An action camera of 160 g is strapped on top of a quadcopter's nose, and the strap needs a rail on each side to pass under; that makes 600 rails a year. Each rail lies flat against the outside of an upright side plate and shares two of its M3 screws, 24.4 mm apart. Midway between the screws the side plate's upper edge lies 3.7 mm below the line that joins them. The strap is 12 mm wide. In a 10 g pull-out each rail carries 7.8 N, across the line of the screws and parallel to the side plate.

A strap needs a gap below and a smooth bar above. I put the bar just over the line of the screws, its lower edge 0.2 mm under that line, which leaves about 3.5 mm above the dipped edge of the side plate.

The load is small: 7.8 N in the middle of 24.4 mm gives 48 N mm. A bar 3.6 mm deep in 2.5 mm phenolic laminate has a section modulus of 5.4 mm³, so it sees 9 MPa. The rest is margin for crashes.

Each end is a round boss of 3.8 mm radius about a 3.2 mm hole. Fillets of 2 mm run from boss to bar, so nothing sharp starts a crack, and almost 14 mm of straight edge is left for the strap. Routing takes one set-up, and the same piece serves both sides.

CAD program (CadQuery, mm):

```python
"""Strap plate. The rail under which an action camera's strap passes."""

import math
import cadquery as cq

STRAP_T = 2.5
M3_HOLE = 3.2
TOP_TIE = (-55.5, 37.5)
REAR_TIE = (-33, 28)
BOSS_R = 3.8
STRAP_BAR_W = 3.6

STRAP_SPAN = math.dist(TOP_TIE, REAR_TIE)
ties = [(0, 0), (STRAP_SPAN, 0)]

bosses = cq.Workplane("XY").pushPoints(ties).circle(BOSS_R).extrude(STRAP_T)

plate = (
    cq.Workplane("XY")
    .moveTo(0, -0.2)
    .rect(STRAP_SPAN, STRAP_BAR_W, centered=False)
    .extrude(STRAP_T)
    .union(bosses)
)

# The sharp corners that a cutter can't reach, where a boss meets an edge.
plate = (
    plate.edges("|Z")
    .edges(cq.selectors.BoxSelector((0, -BOSS_R, 0), (STRAP_SPAN, BOSS_R, STRAP_T)))
    .fillet(2)
)

result = (
    plate.faces(">Z")
    .workplane(origin=(0, 0, STRAP_T))
    .pushPoints(ties)
    .hole(M3_HOLE)
)
```
